Leads and battery must be kept away from a spinning weapon. Design the lid for one of the two bays in the frame's top; the same part, turned half round, closes the other. Quantity: 2 a year.

Origin at the weapon's axis, x to the side, y fore and aft, symmetrical about y = 0.

The frame's top reaches x 115 and y ±136.5, and y ±143 where x is under 62. The bay's inner edge is a rail whose inner face lies at x 30, or at x 24 beyond y ±102.5. Weapon motors inside that line must stay free to move.

M3 threads wait at (112.25, ±86), (103.5, ±133.25), (62.5, ±133.25), (42.5, ±139.75), (56.5, ±80.5) and (29, ±118.5).

The weapon's hub, 80 mm across, stands over the inner edge, 5 mm above the frame's top, and stays in place when the lid is lifted. Tyres start at x 118. The rest of the weapon passes 22 mm above. There is no load but debris; we want to see the wiring, and mass is critical.

Nothing rests on this lid, so it can be thin: 0.8 mm clear polycarbonate, which bends under debris where acrylic would crack, and lets the wiring be seen. It is cut flat from sheet, with no bends.

The outline follows the frame's top with 1 mm over its outer edges, which still leaves 2 mm to the tyres. Along the inside it stops on the rail, at x 30 and x 25, except at the hub, so the weapon motors stay free.

A round cut of 82 mm about the weapon's axis lets the lid rise past the 80 mm hub with 1 mm to spare on the radius. Without it, the lid would have to be tilted and drawn out sideways, and its thin edge would lie 4.2 mm under the spinning hub. But the cut reaches x 41 and the rail's outer face is at x 34, so the lid alone would leave a slot 7 mm wide and 46 mm long, through which a loose lead could reach the hub. The rails' designer is therefore asked for a foam strip 8 mm wide, 4 mm high and 50 mm long on each rail, stuck to its outer face flush with its top. It fills the slot, reaches 1 mm under the lid's edge and runs 2 mm past the slot at each end. The lids aren't to be used without these strips.

Twelve 3.4 mm holes match the frame's threads. Corners are rounded to 1.5 mm, since a sharp inside corner would start a tear.

The model, in build123d:

```python
"""Cover. Closes one bay, and leaves hub and weapon motors free; x = 0 is the robot's middle."""

from build123d import *

SIDES = (1, -1)
CLEAR = {3: 3.4, 4: 4.5, 5: 5.5, 6: 6.6}
HALF_WIDTH = 115
HALF_LENGTH = 130  # to the end rails' inner faces
END_T, END_WEB = 13, 6.5
END_NOSE = 62
END_COVER_SCREWS = [(103.5, END_WEB / 2), (62.5, END_WEB / 2), (42.5, (END_WEB + END_T) / 2)]  # along the rail, and from its inner face
SIDE_WEB = 5.5
SIDE_COVER_Y = 86
INNER_X = 34  # outer face
INNER_T, INNER_WEB, INNER_BOSS = 10, 4, 34
INNER_HALF = HALF_LENGTH + END_WEB
INNER_SCREW_X = INNER_X - INNER_T / 2
INNER_HOLLOW_Y = 118.5
SADDLE_X = 56.5
SADDLE_PAN_X = 49.5
BLOCK_W = 2 * (INNER_X - INNER_WEB)
HUB_STEP_D = 78
NOSE_FACE_Y = HALF_LENGTH + END_T
COVER_T, COVER_LIP, COVER_R, COVER_HUB_GAP = 0.8, 1, 1.5, 2
COVER_SCREWS = [(x, s * y) for s in SIDES for x, y in (
    *[(x, HALF_LENGTH + z) for x, z in END_COVER_SCREWS], (HALF_WIDTH - SIDE_WEB / 2, SIDE_COVER_Y), (SADDLE_X, HALF_LENGTH - SADDLE_PAN_X), (INNER_SCREW_X, INNER_HOLLOW_Y))]

with BuildPart() as cover:
    with BuildSketch() as plan:
        Rectangle(HALF_WIDTH + COVER_LIP, 2 * (INNER_HALF + COVER_LIP), align=(Align.MIN, Align.CENTER))
        Rectangle(END_NOSE + COVER_LIP, 2 * (NOSE_FACE_Y + COVER_LIP), align=(Align.MIN, Align.CENTER))
        Rectangle(2 * (INNER_X - INNER_T + COVER_LIP), 3 * NOSE_FACE_Y, mode=Mode.SUBTRACT)
        Rectangle(BLOCK_W, 2 * (INNER_HALF - INNER_BOSS), mode=Mode.SUBTRACT)
        Circle(HUB_STEP_D / 2 + COVER_HUB_GAP, mode=Mode.SUBTRACT)  # a foam strip on the rail closes the slot that this leaves
        fillet(plan.vertices(), COVER_R)
        with Locations(*COVER_SCREWS):
            Circle(CLEAR[3] / 2, mode=Mode.SUBTRACT)
    extrude(amount=COVER_T)

result = cover.part
```
